A tubular handle runs across the front of the set, for steadying it on the crane hook. Its two legs pass through the front panel, which is only 1.5 mm sheet. We need a reinforcement behind each leg, 800 a year in all.

Datum is the leg's axis where it meets the panel's inner face. The tube is 22 mm outside and ends 6.5 mm behind that face. The panel folds round the corner of the set, and the inner face of its side wall lies 50.5 mm outboard of the axis. Inboard, a sheet hood begins at 18.5 mm. On the side wall, nuts for the sockets begin 51.5 mm behind the datum face.

Assume that a man hauls straight forward with 500 N, all of it on one leg. The panel mustn't tear or stay dented. The part sits inside the canopy, in damp air. One shape should serve left and right.

A 500 N pull in the middle of thin sheet would dent it, so the load should go to the corner of the panel, where the side wall takes it in its own plane. The pad is therefore an angle that lies against both walls, folded from 3 mm S235 and welded in.

It is 90 mm high. Taken alone, as an arm from the side leg, it bends with 500 × 47.5 = 23.8 N m over a modulus of 90 × 3² / 6 = 135 mm³. That is 176 MPa, below the 235 MPa yield. An equal strip of the bare 1.5 mm panel would see four times as much.

The front leg ends 18 mm inboard of the tube's axis, 0.5 mm short of the hood. The side leg is 50 mm long and stops just before the socket nuts. The tube passes through a 22.2 mm hole and stands 3.5 mm out behind the pad, which leaves an edge to weld. The hole is at mid-height, so the same part turned over fits the other side.

CAD program (FreeCAD, mm):

```python
"""Handle pad."""

import math
import FreeCAD as App
import Part
from FreeCAD import Vector

HALF = 340
T = 1.5
PLATE_T = 3
HANDLE_X = 288
HANDLE_D = 22
HANDLE_PAD, PAD_EDGE = (50, 90), 18  # its leg along the side wall, and its height

(leg, high), corner = HANDLE_PAD, HALF - T - HANDLE_X
low = -high / 2

# The bend has an inside radius equal to the plate's thickness
inside, outside = PLATE_T, 2 * PLATE_T
bend = Vector(corner - outside, outside, low)


def bend_arc(r):
    """A quarter turn about the bend's centre, from the plate to the leg."""
    d = r * math.sqrt(0.5)
    return Part.Arc(bend + Vector(0, -r, 0), bend + Vector(d, -d, 0), bend + Vector(r, 0, 0)).toShape()


def line(a, b):
    return Part.LineSegment(a, b).toShape()


outer_edge = Vector(-PAD_EDGE, 0, low)
inner_edge = Vector(-PAD_EDGE, PLATE_T, low)
outer_end = Vector(corner, leg, low)
inner_end = Vector(corner - PLATE_T, leg, low)

profile = Part.Wire([
    line(outer_edge, bend + Vector(0, -outside, 0)),
    bend_arc(outside),
    line(bend + Vector(outside, 0, 0), outer_end),
    line(outer_end, inner_end),
    line(inner_end, bend + Vector(inside, 0, 0)),
    bend_arc(inside),
    line(bend + Vector(0, -inside, 0), inner_edge),
    line(inner_edge, outer_edge),
])
pad = Part.Face(profile).extrude(Vector(0, 0, high))

hole = Part.makeCylinder((HANDLE_D + 0.2) / 2, PLATE_T + 2, Vector(0, -1, 0), Vector(0, 1, 0))
pad = pad.cut(hole)

result = pad
Part.show(result)
```
